A bundle of motor leads rises through a fixed steel tube in a robot's turning joint and twists at the tube's mouth each time the robot turns. This part keeps the steel edge off the leads.

- Tube: bore 55 mm for the top 30 mm, opening to 57 mm below that; outside 65 mm.
- The tube, with this part fitted, is pushed up through a 65 mm shaft seal, so nothing may stand out beyond the tube.
- The leads need a clear bore of at least 50 mm.
- Motion: ±172° of twist, many times an hour.
- It must go in by hand from the top and stay put, yet come out for service.
- Some grease and dust.
- One per robot, 400 a year.

Leads that rub want a smooth, slippery plastic, so this is acetal. For 400 a year it is turned from tube, with no mould.

The step in the tube's bore, 30 mm down, is a ready-made catch. Six slits, 6 mm wide and 28 mm long, make six fingers whose barbs stand 0.4 mm a side over the 55 mm bore and snap out beneath it. The barbs lead in at 30° and let go at 45°, so a firm pull frees the liner. Bending a 28 mm finger by 0.4 mm strains it well under 1%.

The bore is 51 mm, which leaves a wall of about 2 mm in the tube. The rim on top is 64 mm across, 1 mm less than the tube, so it passes the seal. Its edges are chamfered 0.8 mm where the leads lie.

The model, in CadQuery:

```python
"""Tube liner."""

import math
import cadquery as cq

play = 0.05                  # a side, in running fits

j1_seal = (65, 80, 8)

tube_mouth, mouth_length = 55, 30
liner_length, liner_bore, liner_barb, liner_lead, liner_fingers = mouth_length + 4, 51, 0.4, 2, 6
barb_d = tube_mouth + 2 * liner_barb
liner_tip = (round(barb_d / 2 - liner_lead * math.tan(math.radians(30)), 2), -liner_length)
liner_waist = tube_mouth - 2 * play
flange_r, flange_top = (j1_seal[0] - 1) / 2, 3
bore_r = liner_bore / 2
edge = 0.8
tip_edge = (liner_tip[0] - bore_r) / 3

profile = [
    (bore_r + tip_edge, -liner_length),
    liner_tip,
    (barb_d / 2, liner_lead - liner_length),
    # the waist, whose lower side slopes at 45 degrees
    (barb_d / 2, -mouth_length - (barb_d - liner_waist) / 2),
    (liner_waist / 2, -mouth_length),
    (liner_waist / 2, 0),
    # the flange
    (flange_r - edge, 0),
    (flange_r, edge),
    (flange_r, flange_top - edge),
    (flange_r - edge, flange_top),
    # the bore
    (bore_r + edge, flange_top),
    (bore_r, flange_top - edge),
    (bore_r, -liner_length + tip_edge),
]

# slits between the fingers, open at the tip
slit_width, slit_depth = 6, 28
slit_start, slit_end = (liner_bore - 2) / 2, (barb_d + 8) / 2
liner_slits = (
    cq.Workplane("XY", origin=(0, 0, -liner_length - 0.5))
    .polarArray((slit_start + slit_end) / 2, 0, 360, liner_fingers)
    .slot2D(slit_end - slit_start + slit_width, slit_width)
    .extrude(slit_depth + 0.5)
)

result = (
    cq.Workplane("XZ")
    .polyline(profile)
    .close()
    .revolve(360, (0, 0, 0), (0, 1, 0))
    .cut(liner_slits)
)
```
